Design the payload deck at the rear of a polar rover. All positions are from the deck's centre, with x forward.

- It is screwed down on two rails, 30 mm wide, at y = ±215, which come from the front and end at x = -190. Each has M6 threads at x = -155, 0 and 155, with heads 2 mm proud of the rail.
- The instrument case weighs 50 kg and has four M8 bolts at x = ±100, y = ±150. Other cases use the same bolts at 100 mm spacing, or 35 mm straps.
- A 22 mm stop button sits at x = -160, y = 170.
- A switch panel hangs at the rear from three M6 screws at y = -110, 0 and 110, 22 mm below the top.
- Bumps reach 3 g. Snow must not collect on top.
- Room: 450 mm along x and 600 mm across.

Two are needed a year.

A flat sheet with folded edges does this without welding, so I laser-cut 3 mm 5052-H32, which bends without cracking, and fold all four edges down by 30 mm. The deck is 390 x 520 mm.

The bolts sit 65 mm inside the rail screws. At 3 g each side carries 735 N, and 735 x 65 / 544 mm³, across the row of holes, gives 88 MPa. The sheet yields at about 190.

The front edge is folded over only 390 mm, so that it passes between the rails with 5 mm to spare on each side. The other edges are nearly full length, with open corners that need no seam. The rear one carries the switch panel's three holes.

Twelve 9 mm holes at 100 mm spacing take the M8 bolts, and four slots of 40 x 10 mm take straps. Folding the edges down leaves the top flat, so wind can clear the snow.

The part in CadQuery (millimetres):

```python
"""Deck."""

import cadquery as cq

CLEAR = {3: 3.4, 4: 4.5, 5: 5.5, 6: 6.6, 8: 9, 10: 11, 12: 13.5, 16: 16.5}


def grid(xs, ys):
    return [(x, y) for x in xs for y in ys]


def both(size):
    return (-size, size)


DECK_Y = 215
DECK_X = (-910, -520)  # the deck's ends; these and DECK_SCREW_X are measured from the rover's middle, 715 in front of the deck's centre
DECK_W = 520
DECK_EDGE = 30
DECK_T = 3
DECK_R = 4
DECK_SCREW_X = (-560, -715, -870)
DECK_L, DECK_HOLES = DECK_X[1] - DECK_X[0], grid([x - sum(DECK_X) / 2 for x in DECK_SCREW_X], both(DECK_Y))
DECK_GRID, DECK_SLOT, DECK_SLOTS = grid((-100, 0, 100), (-150, -50, 50, 150)), (40, 10), grid(both(55), both(DECK_Y - 25))  # for the payload's M8 bolts and straps
STOP_BUTTON_AT, PANEL_SCREWS = (-160, 170), grid((-110, 0, 110), [-22])  # on the deck and in its rear lip
DECK_CORE = [side - 2 * (DECK_R + DECK_T + 1) for side in (DECK_L, DECK_W)]
DECK_LIPS = [(0, DECK_L / 2, DECK_Y - 20), (90, DECK_W / 2, DECK_CORE[0] / 2), (180, DECK_L / 2, DECK_CORE[1] / 2),
             (270, DECK_W / 2, DECK_CORE[0] / 2)]  # way, edge, half length


def deck_lip(half, reach):
    """Bent sheet from the deck's middle to its edge at +X, and down."""
    bend = DECK_R + DECK_T
    return (
        cq.Workplane("XZ")
        .moveTo(0, 0)
        .lineTo(half - bend, 0)
        .tangentArcPoint((half, -bend), relative=False)
        .lineTo(half, -DECK_EDGE)
        .lineTo(half - DECK_T, -DECK_EDGE)
        .lineTo(half - DECK_T, -bend)
        .tangentArcPoint((half - bend, -DECK_T), relative=False)
        .lineTo(0, -DECK_T)
        .close()
        .extrude(reach, both=True)
    )


def make_deck():
    """About the middle of its top face."""
    deck = cq.Workplane("XY").rect(*DECK_CORE).extrude(-DECK_T)
    for angle, half, reach in DECK_LIPS:
        deck = deck.union(deck_lip(half, reach).rotate((0, 0, 0), (0, 0, 1), angle))

    rear = cq.Workplane(cq.Plane((-DECK_L / 2, 0, 0), (0, -1, 0), (-1, 0, 0)))
    return (
        deck
        .pushPoints(DECK_HOLES).hole(CLEAR[6], DECK_T)
        .pushPoints(DECK_GRID).hole(CLEAR[8], DECK_T)
        .pushPoints([STOP_BUTTON_AT]).hole(22.3, DECK_T)
        .pushPoints(DECK_SLOTS).slot2D(*DECK_SLOT).cutBlind(-DECK_T)
        .copyWorkplane(rear)
        .pushPoints(PANEL_SCREWS).hole(CLEAR[6], DECK_T)
    )


result = make_deck()
```
